Between the end castings of a 200 W servo motor, this part holds the stator core. Datum: shaft axis, z from the mounting face, y up. It fills z 11 to 63.5 in a 60 mm square, clear of M5 heads on a 70 mm circle. Spigots 2 mm long enter it, 52.95 mm in front and 55.35 behind. The steel core, 54.00 mm across, lies at z 18 to 50 and reacts 1.91 N m at up to 85 °C; a 2.5 mm pin on top at z 45 keys it. M3 tie screws pass at (15.5, 26) and quarter turns; M3 tips enter 0.5 mm from behind at (−15.5, 26) and quarter turns. Dowels of 2.5 mm sit at (11.5, −27.5), both ends. The top takes M2 screws (x ±6.2, z 44.7), an M3 earth screw (x −5, z 51.6) and a plug at z 59.4, ±0.5, within 11.5 × 3.1 mm. Yearly: 60,000.

The section is the same from end to end, so it is extruded in 6063-T6. The corner reliefs and eight 3.5 mm screw holes come with the profile, and nobody drills 52 mm deep.

The core is held by shrinkage. Its seat is bored to 53.92 mm, 0.08 under the core. At 85 °C the aluminium outgrows the steel by 0.04 mm, so half the grip is left. The front bore of 53 mm forms a 0.46 mm shoulder at z 18, with a relief groove beside it so that the core seats squarely. Behind the seat the bore opens to 55.4 mm, which lets the core in and centres the rear spigot. Its wall to the screw holes is 0.8 mm, 0.4 at the chamfer.

The flat top is milled for a 15.2 × 4.3 mm window. It leaves the plug 0.6 mm each way along the motor, more than the core's 0.5 mm variation. The frame is painted outside, except under the earth screw's tag: the protective earth needs bare metal there. The bores and end faces stay bare too.

The part in FreeCAD (millimetres):

```python
"""Frame."""

import math

import FreeCAD as App
import Part
from FreeCAD import Vector

SIDE = 60
MOUNT_CIRCLE = 70
LEAD_IN = 0.4
RELIEF_W = 1.3
RELIEF_DEPTH = 0.2
RELIEF_X = 19.5  # the corners are cut back to here, for the mounting screws
EAR_R = 1.5
FRAME_Z = 11
BRACKET_Z = 63.5
EAR_HOLE = (15.5, 26)
VOID_D = 3.5
FRONT_SPIGOT_D = 53
REAR_SPIGOT_D = 55.4
DOWEL_D = 2.5
DOWEL_L = 6
DOWEL_TIGHT = 0.02
DOWEL_AT = (11.5, -27.5)
STATOR_D = 54
SHRINK_FIT = 0.08  # half of it is left with the frame at 85 C
SEAT_OVERRUN = 2
STACK_Z = 18
SHEET_T = 0.5
SHEETS = 64
CORE_PIN = (2.5, 4)  # keys the core in the frame: diameter, length
CORE_PIN_AT = (26.35, 45)  # radius of its tip, z
PIP = (1.6, 1.2, 6.6)  # the board's rest: width, depth, height
RING_BOARD = (52.6, 20, 0.8)  # the board behind the core, which carries the plug's socket: outside, hole, thickness
POWER_SOCKET = (13, 9.5, 4)  # three ways, side entry
BLOCK_Z = 30
BLOCK_SCREW = (6.2, 14.7)
BLOCK_THREAD = 2
WINDOW = (15.2, 4.3)  # length, width; the plug finds its socket on a stack that is a sheet too long or too short
EARTH_AT = (-5, 51.6)  # x, z
EARTH_THREAD = 3
HALF = SIDE / 2
STACK_L = SHEETS * SHEET_T
STACK_END = STACK_Z + STACK_L
SEAT_END = STACK_END + SEAT_OVERRUN
RING_BOARD_Z = STACK_END + PIP[2]
WINDOW_Z = RING_BOARD_Z + RING_BOARD[2] + POWER_SOCKET[2] / 2


def polar(radius, angle):
    return radius * math.cos(math.radians(angle)), radius * math.sin(math.radians(angle))


def ring(radius, count, first):
    return [polar(radius, first + k * 360 / count) for k in range(count)]


def quarters(x, y):
    return [(x, y), (y, -x), (-x, -y), (-y, x)]


MOUNT_HOLES = ring(MOUNT_CIRCLE / 2, 4, 45)
TIE_HOLES = quarters(*EAR_HOLE)
HOOD_HOLES = quarters(-EAR_HOLE[0], EAR_HOLE[1])
BLOCK_HOLES = [(side * BLOCK_SCREW[0], BLOCK_SCREW[1]) for side in (-1, 1)]


def outline(corners, z):
    """A level face through corners (x, y, radius)."""
    arcs = []
    for before, corner, after in zip(corners[-1:] + corners[:-1], corners, corners[1:] + corners[:1]):
        point = Vector(corner[0], corner[1], z)
        radius = corner[2]
        back = (Vector(before[0], before[1], z) - point).normalize()
        ahead = (Vector(after[0], after[1], z) - point).normalize()
        half_angle = back.getAngle(ahead) / 2
        setback = radius / math.tan(half_angle)
        middle = point + (back + ahead).normalize() * (radius / math.sin(half_angle) - radius)
        arcs.append((point + back * setback, middle, point + ahead * setback))
    edges = []
    for arc, following in zip(arcs, arcs[1:] + arcs[:1]):
        edges.append(Part.Arc(*arc).toShape())
        edges.append(Part.LineSegment(arc[2], following[0]).toShape())
    return Part.Face(Part.Wire(edges))


def half_section(corners):
    """A face through corners (radius, z), to be revolved about z."""
    points = [Vector(r, 0, z) for r, z in corners]
    return Part.Face(Part.makePolygon(points + points[:1]))


def body_corners():
    """The body's section: a square with relieved corners."""
    relief_r = MOUNT_HOLES[0][0] - RELIEF_X
    first = [(RELIEF_X, HALF, EAR_R), (RELIEF_X, RELIEF_X, relief_r), (HALF, RELIEF_X, EAR_R)]
    return [(*quarters(x, y)[k], r) for k in range(4) for x, y, r in first]


def blind_hole(d, depth):
    """A drilled hole that runs along -z from the origin and ends in the drill's point."""
    section = half_section([(0, 0), (d / 2, 0), (d / 2, -depth), (0, -depth - 0.18 * d)])
    return section.revolve(Vector(0, 0, 0), Vector(0, 0, 1), 360)


def top_hole(d, x, z):
    """A hole through the top wall, along -y."""
    return Part.makeCylinder(d / 2, HALF / 4, Vector(x, HALF, z), Vector(0, -1, 0))


def top_slot(length, width, z):
    """A slot through the top wall, along -y."""
    x, r = (length - width) / 2, width / 2
    a, b = Vector(-x, HALF, z - r), Vector(x, HALF, z - r)
    c, d = Vector(x, HALF, z + r), Vector(-x, HALF, z + r)
    wire = Part.Wire([
        Part.LineSegment(a, b).toShape(),
        Part.Arc(b, Vector(x + r, HALF, z), c).toShape(),
        Part.LineSegment(c, d).toShape(),
        Part.Arc(d, Vector(-x - r, HALF, z), a).toShape(),
    ])
    return Part.Face(wire).extrude(Vector(0, -HALF / 4, 0))


front, seat, rear = FRONT_SPIGOT_D / 2, (STATOR_D - SHRINK_FIT) / 2, REAR_SPIGOT_D / 2
bore = [(0, FRAME_Z), (front + LEAD_IN, FRAME_Z), (front, FRAME_Z + LEAD_IN), (front, STACK_Z), (seat + RELIEF_DEPTH, STACK_Z), (seat + RELIEF_DEPTH, STACK_Z + RELIEF_W),
        (seat, STACK_Z + RELIEF_W), (seat, SEAT_END), (rear, SEAT_END + 2 * (rear - seat)), (rear, BRACKET_Z - LEAD_IN), (rear + LEAD_IN, BRACKET_Z), (0, BRACKET_Z)]

frame = outline(body_corners(), FRAME_Z).extrude(Vector(0, 0, BRACKET_Z - FRAME_Z))
frame = frame.cut([Part.makeCylinder(VOID_D / 2, BRACKET_Z - FRAME_Z, Vector(x, y, FRAME_Z)) for x, y in TIE_HOLES + HOOD_HOLES])
frame = frame.cut(half_section(bore).revolve(Vector(0, 0, 0), Vector(0, 0, 1), 360))

top_cuts = [
    top_slot(*WINDOW, WINDOW_Z),
    top_hole(CORE_PIN[0] - DOWEL_TIGHT, 0, CORE_PIN_AT[1]),
    top_hole(EARTH_THREAD, *EARTH_AT),
]
top_cuts += [top_hole(BLOCK_THREAD, x, BLOCK_Z + y) for x, y in BLOCK_HOLES]
frame = frame.cut(top_cuts)

dowel_hole = blind_hole(DOWEL_D + 0.1, DOWEL_L / 2 + 1)
frame = frame.cut([
    dowel_hole.rotated(Vector(0, 0, 0), Vector(1, 0, 0), 180).translated(Vector(*DOWEL_AT, FRAME_Z)),
    dowel_hole.translated(Vector(*DOWEL_AT, BRACKET_Z)),
])

result = frame.removeSplitter()
Part.show(result)
```
